An intermediate gear in the indexing drive of a tool magazine turns on this fixed part, which stands out from a 12 mm steel plate. The plate's front face is the datum. Its bore is 20.03 mm; a loose ring fills the first 4 mm in front of it, and the gear's two 6004 bearings, 20 mm in bore with inner rings 27 mm across, fill the space from 4 to 28 mm. The drive reverses. At its peak the two neighbouring gears, in line on either side, each push with 2.1 kN in the same direction, at the middle of the bearings. The plate can be reached from behind, and 50 sets are built a year.

Both tooth forces add up, so the stud carries 4.2 kN, 16 mm in front of the plate. That is 67 N m, and on the 20 mm shank it gives 86 MPa at the plate's face. C45 bar bears this easily, so the bearings' own bore can set the diameter.

The stud is turned in one piece with a head 26 mm across and 6 mm thick. The head bears on the front inner ring without reaching the outer one. A nut behind the plate pulls head, both inner rings, spacer and plate together, so nothing can work loose sideways. The thread is M20 × 1.5, and I use a self-locking nut because the load reverses.

The thread starts 9 mm into the plate's bore. The plain shank therefore locates the stud, and the nut still has thread enough to draw tight. Two flats, 22 mm apart, let a spanner hold the head. They stop 1 mm short of the clamping face, which stays fully round.

The model, in FreeCAD:

```python
"""Idler stud. z points away from the plate, and z = 0 is the back of the bearings, 4 mm in front of the plate's front face."""

import FreeCAD as App
import Part
from FreeCAD import Vector

B6004 = (20, 42, 12)
GEAR_W = 24
STUD_THREAD = (-42, -13)
SIDES = (-1, 1)


def chamfered(shape, z, size):
    """The shape with its circular edge at height z chamfered."""
    edges = [e for e in shape.Edges if abs(e.CenterOfMass.z - z) < 1e-6]
    return shape.makeChamfer(size, edges)


shaft = Part.makeCylinder(B6004[0] / 2, GEAR_W - STUD_THREAD[0], Vector(0, 0, STUD_THREAD[0]))
shaft = chamfered(shaft, STUD_THREAD[0], 1)

head = Part.makeCylinder(26 / 2, 6, Vector(0, 0, GEAR_W))
head = chamfered(head, GEAR_W + 6, 0.5)

stud = shaft.fuse(head).removeSplitter()
for s in SIDES:
    stud = stud.cut(Part.makeBox(3, 26, 5, Vector(min(s * 11, s * 14), -13, GEAR_W + 1)))

result = stud
Part.show(result)
```
